This part houses the feed gears on a milling table's end; a plate closes it. (x, y): millimetres right and up from the table screw's axis, seen from outside; z: outward from the joint.
- Plate: M6 screws at (-107, -131), (36, -131), (-107, 26), (38, 18); 4 mm dowels at (-111, -70), (38, -115).
- Screw: 17 mm journal, bush 17 x 22 x 20, outer seal 17 x 30 x 7; outside it a 48 mm dial, read against the case.
- Shafts at (-40.65, -46.81) and (-5, -90): 6001 bearings, against shaft shoulders at z 107.5.
- Gears reach 27, 46 and 31.5 mm from these three axes.
- 12 mm fork rod at (-81, 0).
- Motor IEC 63 B5, 24 x 35 x 7 seal: face x 45, axis y -50, z 51.5.
- Selector shaft 12 mm, left side, y -29, z 51.5; three detents, 35 degrees apart, radius 13; opposite them a 4 mm stop pin, same radius.
- Gear force 450 N.
- 0.4 litres of oil; chips outside.
- 300 a year.

Shafts, screw, motor and selector must keep their places to one another, so one iron box carries them all. It is sand-cast, open toward the plate: 300 a year pay for a pattern.

At the joint it measures 163 x 180 mm, and it is 121.5 mm deep. Inside, the gear round the screw passes 3 mm under the top wall.

The end wall is 14 mm thick, since the bearing seats and their relief go 9 mm into it. Bush and seal need 27 mm, so bosses, 9 mm inward and 6 mm outward, lengthen the wall to 29 mm there. The seal's pocket opens outward: the seal can follow once the box is over the screw.

The motor's wall is 13 mm thick, which gives its M8 studs that much thread. On the opposite wall, three 4 mm holes catch the selector's ball, and a milled flat inside gives the selector's arm a true face to run on.

Threads of M16 x 1.5 take a filler on top, a drain below and a sight glass in the end wall.

CAD program (CadQuery, mm):

```python
"""Feed case. z counts from the table's end; the joint lies at z = 18.5."""

import math
import cadquery as cq

SEAT = 0.01  # interference on both seats of a ball bearing
MODULE = 2
BEARINGS = {6001: (12, 28, 8)}  # bore, outside, width
HOUSINGS = {number: sizes[1] - SEAT for number, sizes in BEARINGS.items()}
GASKET = 0.5
INDEX_DOT = 2
DRAFT = 1
CAST_RADIUS = 5
SMALL_STOCK = 3
BUSH = (17, 22, 20)
SEAL_WIDTH = 7
TABLE_WIDTH = 240
DIAL_D = 48
BRACKET_THICK = 18
FEED_X, FEED_Y, FEED_LENGTH, FEED_END_WALL, FEED_BOSS = (-116, 45), (-140, 36), 140, 14, 7
FEED_CASE_SCREWS = [(-107, -131), (36, -131), (-107, 26), (38, 18)]
FEED_MOTOR_Y, FEED_MID = -50, 70
FEED_MOTOR = (140, 9, 115, 95, 3, 11, 23, 4)  # IEC 63 B5: flange, thickness, hole circle, spigot, its height, shaft, its length, key
FEED_WORM_MODULE = 1.5
WORM_D = 20
WORM_WHEEL_TEETH = 40
FEED_WHEEL_AT = (-5, FEED_MOTOR_Y - (WORM_D + FEED_WORM_MODULE * WORM_WHEEL_TEETH) / 2)
FEED_PINION = 19
FEED_SLOW = (37, 25)
FEED_SHIFT = 29
FEED_CASE_DOWELS = [(-111, -70), (38, -115)]
FEED_SEALS, FEED_INNER_BOSS = ((24, 35), (17, 30)), 9  # shaft, housing
FEED_SELECTOR_Y = -29
SPOT_FACE = (24, 2)
FEED_GLASS, FEED_DRAIN, FEED_FILLER = (-69, -109), (-74, 112), (-50, 100)
BOX_WALL = 10
SHORT_ARM = 25
FEED_ROD = (-81, 0)
FORK_ROD = 12
ROD_SEAT = 8
FEED_DETENT_R = 13
DETENT_HOLE = 4
STOP_PIN = 4
ARM_WALL = 8.5
ARM_SEAT = (22, 14, 10.5)
SLOPE = math.tan(math.radians(DRAFT))


def polar(radius, angle):
    return radius * math.cos(math.radians(angle)), radius * math.sin(math.radians(angle))


def heading(a, b):
    return math.degrees(math.atan2(b[1] - a[1], b[0] - a[0]))


def centres(pair):
    return MODULE * sum(pair) / 2


def between(a, from_a, b, from_b):
    """The shaft that has both centre distances, to the right of the line from a to b."""
    span = math.dist(a, b)
    x, y = polar(from_a, heading(a, b) - math.degrees(math.acos((from_a ** 2 + span ** 2 - from_b ** 2) / (2 * from_a * span))))
    return a[0] + x, a[1] + y


def swing(rise, arm):
    return math.degrees(math.asin(rise / arm))


LAY_AT = between((0, 0), centres(FEED_SLOW), FEED_WHEEL_AT, centres((FEED_PINION, FEED_SLOW[0])))
ARM_ANGLES = (90 - swing(FEED_SHIFT / 2, SHORT_ARM), 90 + swing(FEED_SHIFT / 2, SHORT_ARM))
FEED_MOTOR_FACE = cq.Plane.named("YZ", (FEED_X[1], FEED_MOTOR_Y, FEED_MID))
FEED_SELECTOR_FACE = cq.Plane((FEED_X[0], FEED_SELECTOR_Y, FEED_MID), (0, 0, 1), (-1, 0, 0))
FEED_FLOOR = FEED_LENGTH - FEED_END_WALL
FEED_RIM = BRACKET_THICK + GASKET
FEED_PLUGS = [cq.Plane.named("XZ", (FEED_DRAIN[0], FEED_Y[0], FEED_DRAIN[1])), cq.Plane.named("ZX", (FEED_FILLER[0], FEED_Y[1], FEED_FILLER[1]))]
FEED_GLASS_SEAT = cq.Plane.named("XY", (*FEED_GLASS, FEED_LENGTH - SPOT_FACE[1]))
FEED_SEAL_Z = FEED_FLOOR - FEED_INNER_BOSS + BUSH[2] + 1
FEED_INDEX = (0, DIAL_D / 2, FEED_LENGTH + FEED_BOSS - 3)


def bore(plane, diameter, start, end, places=((0, 0),)):
    """Cylinders along the normal of a plane, between two heights over it."""
    return cq.Workplane(plane).workplane(offset=start).pushPoints(places).circle(diameter / 2).extrude(end - start)


def boss(diameter, start, end):
    """A cast boss that narrows by the draft."""
    r, height = diameter / 2, abs(end - start)
    return cq.Workplane(obj=cq.Solid.makeCone(r, r - SLOPE * height, height, cq.Vector(0, 0, start), cq.Vector(0, 0, math.copysign(1, end - start))))


def arc_groove(plane, radius, start, span, width, depth):
    """Under the plane; its ends stop a pin."""
    inner, outer, middle, end = radius - width / 2, radius + width / 2, start + span / 2, start + span
    return (
        cq.Workplane(plane)
        .moveTo(*polar(outer, start))
        .threePointArc(polar(outer, middle), polar(outer, end))
        .tangentArcPoint(polar(inner, end), relative=False)
        .threePointArc(polar(inner, middle), polar(inner, start))
        .tangentArcPoint(polar(outer, start), relative=False)
        .close()
        .extrude(-depth)
    )


def plug_hole(plane, depth):
    """M16 x 1.5, with a spot face for the sealing ring."""
    return bore(plane, 16, -depth, 0).union(bore(plane, SPOT_FACE[0], 0, 3))


def feed_case_outline(z):
    (front, rear), (low, high), grow = (FEED_X[0], FEED_X[1] + 2), FEED_Y, SLOPE * (FEED_LENGTH - z)
    return (
        cq.Sketch()
        .push([((front + rear) / 2, (low + high) / 2)])
        .rect(rear - front + 2 * grow, high - low + 2 * grow)
        .reset()
        .vertices("<X or <Y")
        .fillet(CAST_RADIUS)
        .reset()
        .vertices(">X and >Y")
        .fillet(18)
        .reset()
    )


def feed_case_room():
    """Leaves bosses for the screws."""
    (front, rear), (low, high) = (FEED_X[0] + BOX_WALL, FEED_X[1] - 13), (FEED_Y[0] + 7, FEED_Y[1] - 6)
    return (
        cq.Sketch()
        .push([((front + rear) / 2, (low + high) / 2)])
        .rect(rear - front, high - low)
        .reset()
        .push(FEED_CASE_SCREWS)
        .circle(8, mode="s")
        .reset()
        .clean()
        .vertices()
        .fillet(4)
        .reset()
    )


def feed_case_outside():
    """Parted at the rim."""
    rim = FEED_RIM - SMALL_STOCK
    return (
        cq.Workplane("XY", origin=(0, 0, rim))
        .placeSketch(feed_case_outline(rim))
        .extrude(FEED_LENGTH - rim, taper=DRAFT)
        .faces(">Z")
        .edges()
        .fillet(2)
        .union(boss(DIAL_D, FEED_LENGTH, FEED_LENGTH + FEED_BOSS - 1))
        .edges(cq.selectors.NearestToPointSelector((0, 0, FEED_LENGTH)))
        .fillet(2)
    )


def feed_case_core():
    rim = FEED_RIM - SMALL_STOCK
    return (
        cq.Workplane("XY", origin=(0, 0, rim))
        .placeSketch(feed_case_room())
        .extrude(FEED_FLOOR - rim)
        .faces(">Z")
        .edges()
        .fillet(3)
        .cut(boss(42, FEED_FLOOR, FEED_FLOOR - FEED_INNER_BOSS))
        .edges(cq.selectors.NearestToPointSelector((0, 0, FEED_FLOOR)))
        .fillet(3)
    )


case = feed_case_outside().cut(feed_case_core())
case = case.intersect(
    cq.Workplane("XY", origin=(-TABLE_WIDTH, -TABLE_WIDTH, FEED_RIM))
    .box(TABLE_WIDTH + FEED_X[1], 2 * TABLE_WIDTH, TABLE_WIDTH, centered=False)
)
case = case.cut(bore("XY", 6, FEED_RIM, FEED_RIM + 20, FEED_CASE_SCREWS))
case = case.cut(bore("XY", 4, FEED_RIM, FEED_RIM + 7, FEED_CASE_DOWELS))

# drilled point against which the dial is read
case = case.cut(
    cq.Workplane("XY", origin=FEED_INDEX)
    .polyline([(0, -1.6), (INDEX_DOT / 2, -1), (INDEX_DOT / 2, 1), (0, 1)])
    .close()
    .revolve(360, (0, 0, 0), (0, 1, 0))
)

case = case.cut(bore("XY", BUSH[1], FEED_FLOOR - FEED_INNER_BOSS, FEED_SEAL_Z))
case = case.cut(bore("XY", FEED_SEALS[1][1], FEED_SEAL_Z, FEED_LENGTH + FEED_BOSS))  # the seal goes in from outside

# flat that is milled on the cored wall, from the rim to past the selector's shaft
case = case.cut(
    cq.Workplane("XY", origin=(FEED_X[0] + ARM_WALL, FEED_SELECTOR_Y, FEED_RIM))
    .box(ARM_SEAT[0], 2 * ARM_SEAT[0], FEED_MID + ARM_SEAT[1] - FEED_RIM, centered=(False, True, False))
    .edges("|Z")
    .fillet(ARM_SEAT[2])
)

case = case.cut(bore("XY", HOUSINGS[6001], FEED_FLOOR, FEED_FLOOR + 8, [LAY_AT, FEED_WHEEL_AT]))
case = case.cut(bore("XY", 23, FEED_FLOOR + 8, FEED_FLOOR + 9, [LAY_AT, FEED_WHEEL_AT]))
case = case.cut(bore("XY", FORK_ROD, FEED_FLOOR, FEED_FLOOR + ROD_SEAT + 0.5, [FEED_ROD]))
case = case.cut(plug_hole(FEED_GLASS_SEAT, FEED_END_WALL))
for plug in FEED_PLUGS:
    case = case.cut(plug_hole(plug, 9))

# IEC 63 B5 seat
seal_top = -FEED_MOTOR[4] - 0.5
case = case.cut(bore(FEED_MOTOR_FACE, FEED_MOTOR[3], seal_top, 0))
case = case.cut(bore(FEED_MOTOR_FACE, FEED_SEALS[0][1], seal_top - SEAL_WIDTH, seal_top))
case = case.cut(bore(FEED_MOTOR_FACE, 30, -14, seal_top - SEAL_WIDTH))
case = case.cut(cq.Workplane(FEED_MOTOR_FACE).polarArray(FEED_MOTOR[2] / 2, 45, 360, 4).circle(4).extrude(-14))

# bore of the selector's shaft, the holes that its detent drops into, and the groove of its stop pin
case = case.cut(bore(FEED_SELECTOR_FACE, 44, 0, 3))
case = case.cut(bore(FEED_SELECTOR_FACE, 12, -BOX_WALL - 1, 0))
detents = [polar(FEED_DETENT_R, angle) for angle in (*ARM_ANGLES, 90)]  # the last is neutral, for hand feed
case = case.cut(bore(FEED_SELECTOR_FACE, DETENT_HOLE, -3, 0, detents))
case = case.cut(arc_groove(FEED_SELECTOR_FACE, FEED_DETENT_R, ARM_ANGLES[0] + 180, ARM_ANGLES[1] - ARM_ANGLES[0], STOP_PIN + 0.1, 3))

result = case
```
